- Keeps fingers and sleeves off a shaft coupling that turns at up to 120 rpm.
- The coupling is 30 mm across and 54 mm long. It lies between the walls of a U-shaped bracket, 99 mm apart, with its axis 48.65 mm above the bracket's floor.
- The floor is flat for 81.3 mm along the shaft; beyond that the bends begin.
- Four M6 screws already hold the bracket down, 20 mm either way along the shaft and 30 mm either way across it.
- Fitted from above, after the coupling has been tightened, and removable without disturbing pump or motor.
- 400 a year.

The bracket's own screws can hold the guard too, so it needs no fastening of its own. I make it an arch with two feet: 1.52 mm DC01, laser-cut, folded at the feet and rolled over the top, then powder-coated.

The arch has an inside radius of 19.5 mm round a coupling of 15 mm, so 4.5 mm of air all round. Its straight sides come down to feet that reach 40 mm from the axis, and the 6.6 mm holes lie there at 30 mm, clear of the fold.

The feet's length follows from the floor. At 81 mm they lie wholly on the flat part and don't ride up on the bracket's bends. An arch of the same length would leave about 9 mm to each wall. That slot is too wide: a slim finger or a sleeve could get in to the turning shaft, and the coupling's end would be only about 15 mm from the slot's mouth, where ISO 13857 asks for 80 mm behind a slot of 8 to 10 mm. So the arch and its sides are 93 mm long from 4 mm above the floor upward, past the fold and clear of the bends. They cover the coupling with 19.5 mm over at each end and leave about 3 mm to each wall, and at most 4 mm under the step. Behind a slot of up to 4 mm the standard asks for 2 mm, and all that turns lies at least 6 mm in from the guard's outside.

Open below, it drops over the coupled shafts. Taking it off means undoing the four bracket screws, but pump and motor stay bolted to each other through the bracket.

CAD program (FreeCAD, mm):

```python
"""Coupling guard."""

import math

import FreeCAD as App
import Part
from FreeCAD import Vector


def grid(first, second):
    return [(a, b) for a in first for b in second]


def pair(half, middle=0):
    return (middle - half, middle + half)


SHEET = 1.52
QUARTER = 6.35
CLEAR = {3: 3.4, 4: 4.5, 5: 5.5, 6: 6.6, 8: 9}
PUMP_AXIS = 55
BRACKET_SCREWS = grid(pair(20), pair(30))
GUARD_L = 93  # arch and sides, nearly to the bracket's walls
GUARD_FOOT_L = 81  # on the flat of the bracket's floor
GUARD_STEP = 4  # height where the sides widen, past the fold and clear of the bracket's bends
GUARD_R = 21
GUARD_FOOT = 40

axis, inner = PUMP_AXIS - QUARTER, GUARD_R - SHEET


def point(y, z):
    return Vector(-GUARD_L / 2, y, z)


def skin(arch, bend):
    """The edges of one face of the sheet, from foot to foot, with its radii at the arch and at the folds."""
    y, z = arch + bend, 2 * SHEET  # centre of the fold
    level = z - bend
    d = bend * math.sqrt(0.5)
    return [
        Part.LineSegment(point(-GUARD_FOOT, level), point(-y, level)).toShape(),
        Part.Arc(point(-y, level), point(-y + d, z - d), point(-arch, z)).toShape(),
        Part.LineSegment(point(-arch, z), point(-arch, axis)).toShape(),
        Part.Arc(point(-arch, axis), point(0, axis + arch), point(arch, axis)).toShape(),
        Part.LineSegment(point(arch, axis), point(arch, z)).toShape(),
        Part.Arc(point(arch, z), point(y - d, z - d), point(y, level)).toShape(),
        Part.LineSegment(point(y, level), point(GUARD_FOOT, level)).toShape(),
    ]


left, right = [Part.LineSegment(point(y, 0), point(y, SHEET)).toShape() for y in pair(GUARD_FOOT)]
edges = skin(inner, 2 * SHEET) + [right] + skin(GUARD_R, SHEET)[::-1] + [left]
profile = Part.Face(Part.Wire(edges))
guard = profile.extrude(Vector(GUARD_L, 0, 0))

# room for the bracket's bends
step = GUARD_L - GUARD_FOOT_L
cuts = [
    Part.makeBox(step, 3 * GUARD_FOOT, 2 * GUARD_STEP, Vector(x - step / 2, -1.5 * GUARD_FOOT, -GUARD_STEP))
    for x in pair(GUARD_L / 2)
]
cuts += [Part.makeCylinder(CLEAR[6] / 2, SHEET, Vector(x, y, 0)) for x, y in BRACKET_SCREWS]

result = guard.cut(cuts).removeSplitter()
Part.show(result)
```
